On a dispenser's clear sleeve, 24 mm in radius, this piece shows the set dose and locks it against 30 N along the sleeve. Distances are from the sleeve's axis: a flat toothed track, with crests at 24.4 mm, roots at 24.05 mm and a pitch of 1.052 mm, lies 2.7 to 4.9 mm either side of a slot's centre; through the slot comes a stop's guide, 5.1 mm wide and 6 mm high, ending at 26.1 mm, with a 5 mm stud on which a 9.4 mm knob clamps with about 150 N and backs off 0.625 mm in half a turn. Scale lines start 10.5 mm to one side, one tooth is 0.5 ml, and 15,000 are made yearly.

Friction alone would let the setting creep, so the pointer has teeth that match the track. Their flanks turn 30 N along the sleeve into about 45 N outward, well under the knob's 150 N. At 0.35 mm high they clear the track when the knob backs off 0.625 mm.

The opening is 5.4 x 6.1 mm. Its 0.1 mm of play along the scale is worth 0.05 ml. The front face lies at 26.6 mm, 0.5 mm beyond the guide's end, so the knob clamps the pointer and not the guide.

The body is 11.5 mm across. Its back is curved at 24.45 mm, clear of the sleeve, and the teeth emerge from it toward the track's edges. One side runs out to a tip 0.5 mm wide, 10.8 mm from the centre, which just reaches the scale lines.

Moulded PC keeps the small teeth stiff, and one core forms both teeth and back.

The model, in CadQuery:

```python
"""Pointer."""

from math import pi
import cadquery as cq

PLAY = 0.3
FIT = 0.1
BORE = 24.6
MM_PER_ML = 1000 / (pi * BORE**2 / 4)
STEP_ML = 0.5
TOOTH = STEP_ML * MM_PER_ML
OUTER_D = 48
OUTER_BORE = 43.6
STOP_H = 6
STOP_R = OUTER_BORE / 2
SLOT_W, TRACK_W, TRACK_X, TOOTH_H = 5.4, 9.8, 24.4, 0.35
POINTER_D = 11.5
POINTER_TIP = 10.8
KNOB_X = 26.6
KNOB_D = 9.4


def teeth(below, above):
    """The zigzag of the volume track, as (distance from the axis, height from the stop) points."""
    return [(TRACK_X - TOOTH_H * (k % 2), k * TOOTH / 2) for k in range(-2 * below, 2 * above + 1)]


r = POINTER_D / 2
length = KNOB_X - STOP_R + 1

barrel = cq.Workplane("XY").circle(OUTER_D / 2 + 0.45).extrude(POINTER_D, both=True)
bevel = (
    cq.Workplane("XY")
    .polyline([(KNOB_X, -KNOB_D / 2), (22.9, -POINTER_TIP - 0.1), (KNOB_X + 1, -POINTER_TIP - 0.1)])
    .close()
    .extrude(POINTER_D, both=True)
)
track = (
    cq.Workplane("XZ", origin=(0, -TRACK_W / 2 - PLAY, 0))
    .polyline(teeth(6, 6) + [(STOP_R, 6 * TOOTH), (STOP_R, -6 * TOOTH)])
    .close()
    .extrude(-(POINTER_D + 1))
)

pointer = (
    cq.Workplane("YZ", origin=(STOP_R - 1, 0, 0))
    .circle(r)
    .extrude(length)
    .polyline([(-POINTER_TIP, 0.25), (-POINTER_TIP, -0.25), (-2, -r + 0.5), (-2, r - 0.5)])
    .close()
    .extrude(length)
    .moveTo(0, 0)
    .rect(SLOT_W, STOP_H + FIT)
    .cutBlind(length)
    .cut(barrel)
    .cut(bevel)
    .cut(track)
)

result = pointer
```
